Datum: the tilt axis of a drone's nose camera, x right, y forward, z up. Your piece is the back of the camera's housing, behind the plane y = 0.

The front half holds the camera. It is 16.8 mm wide and 13 mm high at the joint, with its corners rounded to 2 mm, and has pilots for 1.4 × 6 mm pan-head screws at (5.85, 3.3) and (−5.85, −3.3) in x and z. On the right a servo drives the housing through a 3.5 mm shaft with two flats, 2.7 mm apart, facing fore and aft; it reaches in from x 10.2 to 7.6. There must be no slack on it. On both sides the housing turns in slots 5.8 mm wide, in walls from x 8.9 to 10.2. A 1.1 mm cable leaves through the left one.

The camera tilts from level to 90° down. A wall stands 7.4 mm behind the axis and a ceiling 8.1 mm above it. The servo gives 20 N mm at most. Yearly need: 100,000.

Two things shape this half: it must turn in a tight pocket, and grip a shaft without slack.

It is 5.4 mm deep. A square corner at 5.4 and 6.5 mm would sweep a radius of 8.5 mm and strike the wall at 7.4. Rounding both rear edges to 3.8 mm brings the sweep down to about 6.9 mm.

Half of each trunnion, 5.6 mm across, is moulded on and runs with 0.2 mm of play. The left one is bored 2.6 mm for the cable. The right one fits the shaft's flats, and there the joint face is cut back by 0.2 mm. The halves therefore never meet on that side, and the nearby screw squeezes them onto the flats.

The screws' heads are sunk to 1.8 mm from the joint, so a 6 mm screw has 4.2 mm left for the front half.

ABS, injection moulded, with 1.1 mm walls; all recesses open along y, so the mould needs no slides.

The model, in build123d:

```python
"""Camera housing rear."""

import math
from functools import cache
from build123d import *

WALL = 1.1  # the housing's walls
THIN = 1.0  # ribs and barrel sleeve, in the front half only
DRAFT = 1.0
STEEP = 0.6
PLAY = 0.2  # between mouldings that move
LEAD_IN = 0.3  # chamfer on bores and spigots
SMALL_PILOT = 1.1
SMALL_CLEAR = 1.6
SMALL_HEAD = 3.0
SMALL_BOSS = 3.2
HOUSING_HALF, HOUSING_HIGH, HOUSING_FRONT, HOUSING_BACK, HOUSING_R = 8.4, 6.5, 11.5, 5.4, (2, 3.8)
TRUNNION, TRUNNION_X, TRUNNION_BORE, HOUSING_SCREW, HOUSING_SEAT = 5.6, 10.1, 2.6, (5.85, 3.3), 1.8
CAMERA = 8
BARREL = 6
BARREL_LONG = 4.1
BARREL_SUNK = 0.4
CAMERA_KEY = 2
CAMERA_KEY_AT = 2.6
CAMERA_PLAY = 0.05
SPLINE = 3.5
SPLINE_FLATS = 2.7
CLAMP_SLIT = 0.2


def lean(high, draft=DRAFT):
    return abs(high) * math.tan(math.radians(draft))


def oblong(x0, x1, y0, y1, r=0):
    return [(x0, y0, r), (x1, y0, r), (x1, y1, r), (x0, y1, r)]


def corners(points):
    """Each corner of an outline, with the ways to its neighbours and its radius."""
    spots = [Vector(*p[:2]) for p in points]
    for k, here in enumerate(spots):
        yield here, (spots[k - 1] - here).normalized(), (spots[(k + 1) % len(spots)] - here).normalized(), (*points[k], 0)[2]


def inset(points, by):
    """An anticlockwise outline with every side moved inward."""
    moved = []
    for here, back, on, r in corners(points):
        left, right = Vector(back.Y, -back.X), Vector(-on.Y, on.X)
        spot = here + (left + right) * (by / (1 + left.dot(right)))
        moved.append((spot.X, spot.Y, r and max(r - math.copysign(1, on.cross(back).Z) * by, 0.3)))
    return moved


def outline(points, plane=Plane.XY, at=0):
    """A sketch of straight sides and round corners, on a plane's offset."""
    runs, edges = [], []
    for here, back, on, r in corners(points):
        half = math.radians(back.get_angle(on)) / 2
        reach = r / math.tan(half)
        runs.append((here + back * reach, here + (back + on).normalized() * (r / math.sin(half) - r), here + on * reach))
    for run, following in zip(runs, runs[1:] + runs[:1]):
        if (run[0] - run[2]).length > 1e-6:
            edges.append(Edge.make_three_point_arc(*run))
        edges.append(Edge.make_line(run[2], following[0]))
    return plane.offset(at) * Face(Wire(edges))


def pad(points, start, end, draft=DRAFT, mode=Mode.ADD, plane=Plane.XY):
    """Extrudes an outline from start to end; it narrows by the draft on its way."""
    if draft:
        return loft([outline(points, plane, start), outline(inset(points, lean(end - start, draft)), plane, end)], ruled=True, mode=mode)
    return extrude(outline(points, plane, start), abs(end - start), dir=plane.z_dir * math.copysign(1, end - start), mode=mode)


def bosses(spots, d, start, end, draft=DRAFT, mode=Mode.ADD, plane=Plane.XY):
    """Round bosses, d across at start and narrower by the draft at end."""
    high, way = abs(end - start), plane.z_dir * math.copysign(1, end - start)
    feet = [Plane(plane.from_local_coords((*spot, start)), x_dir=plane.x_dir, z_dir=way) for spot in spots]
    return add([Solid.make_cone(d / 2, d / 2 - lean(high, draft), high, foot) if draft else Solid.make_cylinder(d / 2, high, foot) for foot in feet], mode=mode)


def holes(spots, d, start, end, draft=0, plane=Plane.XY):
    return bosses(spots, d, start, end, draft, Mode.SUBTRACT, plane)


def bores(spots, d, mouth, end, draft=STEEP, plane=Plane.XY):
    """Holes with a lead-in."""
    holes(spots, d, mouth, end, draft, plane)
    holes(spots, d + 2 * LEAD_IN, mouth, mouth + math.copysign(1.2 * LEAD_IN, end - mouth), 45, plane)


ALONG_X = Plane.YZ  # sketches in (y, z), offsets in x
ALONG_Y = Plane((0, 0, 0), x_dir=(1, 0, 0), z_dir=(0, -1, 0))  # sketches in (x, z), offsets in -y


def rounded_box(half_wide, half_long, r):
    return oblong(-half_wide, half_wide, -half_long, half_long, r)


def camera_pocket(plane):
    """Room for a camera's square body behind its shoulder, with a lead-in."""
    half = CAMERA / 2 + CAMERA_PLAY
    pad(rounded_box(half, half, 0), 0, CAMERA_KEY, 0, Mode.SUBTRACT, plane)
    pad(rounded_box(half + LEAD_IN, half + LEAD_IN, 0), CAMERA_KEY, CAMERA_KEY - 1.2 * LEAD_IN, 45, Mode.SUBTRACT, plane)


def housing_screws():
    return [HOUSING_SCREW, (-HOUSING_SCREW[0], -HOUSING_SCREW[1])]


@cache
def housing_skin(way, wall=0):
    """The front (way 1) or the rear (-1) half."""
    with BuildPart() as body:
        pad(inset(rounded_box(HOUSING_HALF, HOUSING_HIGH, HOUSING_R[0]), wall), way * wall, -way * ((HOUSING_FRONT if way > 0 else HOUSING_BACK) - wall), 0.8, plane=ALONG_Y)
        if way > 0:
            chamfer(body.faces().sort_by(Axis.Y)[-1].edges(), 1 - 0.6 * wall)
        else:
            back, high, r = wall - HOUSING_BACK, HOUSING_HIGH - wall, HOUSING_R[1] - wall
            side = [(back, 0.1 - high, r), (3, -high - 0.2), (3, high + 0.2), (back, high - 0.1, r)]
            pad(side, -HOUSING_HALF - 1, HOUSING_HALF + 1, 0, Mode.INTERSECT, ALONG_X)
    return body.part


def spline(start, end, mode, play=0):
    with BuildSketch(ALONG_X.offset(start)) as section:
        Circle(SPLINE / 2 + play)
        Rectangle(SPLINE_FLATS, SPLINE + 1, mode=Mode.INTERSECT)
    extrude(section.sketch, end - start, dir=(1, 0, 0), mode=mode)


def trunnion_bores(mode):
    bosses([(0, 0)], TRUNNION_BORE, -TRUNNION_X - 0.5, 0, 0, mode, ALONG_X)
    spline(0, TRUNNION_X + 0.5, mode, 0.02)


def clamp_slit(mode):
    """The halves stand apart on the servo's side, so that the screw draws them onto its flats."""
    pad(oblong(HOUSING_SCREW[0] - 3.5, TRUNNION_X + 1, -HOUSING_HIGH - 1, HOUSING_HIGH + 1), -1, CLAMP_SLIT, 0, mode, ALONG_Y)


def housing_recesses():
    holes(housing_screws(), SMALL_HEAD, HOUSING_SEAT, HOUSING_BACK + 1, -STEEP, ALONG_Y)


way = -1

with BuildPart() as half:
    add(housing_skin(way))
    with BuildPart():
        bosses([(0, 0)], TRUNNION, -TRUNNION_X, TRUNNION_X, 0, plane=ALONG_X)
        split(bisect_by=ALONG_Y, keep=Keep.BOTTOM if way > 0 else Keep.TOP)
    add(housing_skin(way, WALL), mode=Mode.SUBTRACT)
    with BuildPart():
        if way > 0:
            bosses(housing_screws(), SMALL_BOSS, 0, -HOUSING_FRONT, -STEEP, plane=ALONG_Y)
            bosses([(0, 0)], BARREL + PLAY + 2 * THIN, BARREL_SUNK + BARREL_LONG - HOUSING_FRONT, -HOUSING_FRONT, -DRAFT, plane=ALONG_Y)
            for x in (-CAMERA_KEY_AT, CAMERA_KEY_AT):  # clock the camera
                pad(oblong(x - THIN / 2, x + THIN / 2, -HOUSING_HIGH, HOUSING_HIGH), BARREL_SUNK + BARREL_LONG + CAMERA_KEY - HOUSING_FRONT, -HOUSING_FRONT, -STEEP, plane=ALONG_Y)
        else:
            bosses(housing_screws(), SMALL_HEAD + 2 * WALL, 0, HOUSING_BACK, -STEEP, plane=ALONG_Y)
        add(housing_skin(way, WALL / 2), mode=Mode.INTERSECT)
    trunnion_bores(Mode.SUBTRACT)
    if way > 0:
        bores([(0, 0)], BARREL + PLAY, BARREL_SUNK + BARREL_LONG - HOUSING_FRONT, -HOUSING_FRONT, plane=ALONG_Y)
        camera_pocket(ALONG_Y.offset(BARREL_SUNK + BARREL_LONG - HOUSING_FRONT))
        bores(housing_screws(), SMALL_PILOT, 0, -8, plane=ALONG_Y)
    else:
        clamp_slit(Mode.SUBTRACT)
        housing_recesses()
        holes(housing_screws(), SMALL_CLEAR, 0, HOUSING_SEAT, plane=ALONG_Y)

result = half.part
```
